In a small servo, the most heavily loaded gear turns on a fixed steel pin. Each end of that pin needs a seat in a moulded resin shell.
- Pin: 1.5 mm, hardened and ground, pushed in by hand tool at assembly.
- Load: about 110 N sideways at each end when the servo stalls. The resin should see no more than 30 MPa.
- The gear's end face rubs on the seat's inner face, greased, at about 350 rpm.
- Room: 3 mm deep at both ends. In the roof, the resin begins 0.25 mm behind the seat's inner face. Up to 1.6 mm it stops 0.6 mm from the pin's axis on one side, square to the load. There the teeth of a neighbouring wheel pass 1.32 mm from the axis. On the opposite side a bearing's seat begins 1.44 mm from the axis.
- The seat must not creep out of the shell.
- 20,000 a year, two in each servo.

Brass runs well against hardened steel and spreads the pin's load before it reaches the resin. The bush is turned from bar and reamed for a push fit, then moulded into the shell.

It is 2.2 mm outside and 2.5 mm long. In the roof, 1.7 × 1.35 + 2.2 × 0.9 = 4.3 mm² of resin bears the load, so 110 N gives 26 MPa. The wall is 0.35 mm, and 0.34 mm of resin remains toward the bearing. On the open side the bush clears the wheel's teeth by 1.32 − 1.1 = 0.22 mm.

A shallow V groove, 0.05 mm deep, lies toward the far end. Resin fills it and keeps the bush from moving along its axis. I prefer a groove to a ring here because the bar and the room in the shell stay small.

The bore has a 0.15 mm chamfer at the inner face to guide the pin. The flat ring outside the chamfer takes the gear's thrust.

CAD program (CadQuery, mm):

```python
"""Main bush."""

import cadquery as cq

SHORT_LEAD = 0.2
MAIN_PIN_D = 1.5
MAIN_BUSH = (MAIN_PIN_D, 2.2, 2.5, 2.1, 1.65, 1.9, 2.15)
BUSH_LEAD = 0.15


def bush_outside(bush):
    """The outside of a bush, as (radius, distance from its thrust face)."""
    _, outside, length, anchor_d, start, crest, end = bush
    r = outside / 2
    return [(r, 0), (r, start), (anchor_d / 2, crest), (r, end), (r, length - SHORT_LEAD), (r - SHORT_LEAD / 2, length)]


size = MAIN_BUSH

bore_r, length = size[0] / 2, size[2]
result = (
    cq.Workplane("XZ")
    .polyline([(bore_r + BUSH_LEAD, 0), *bush_outside(size), (bore_r, length), (bore_r, BUSH_LEAD)])
    .close()
    .revolve(360, (0, 0, 0), (0, 1, 0))
)
```
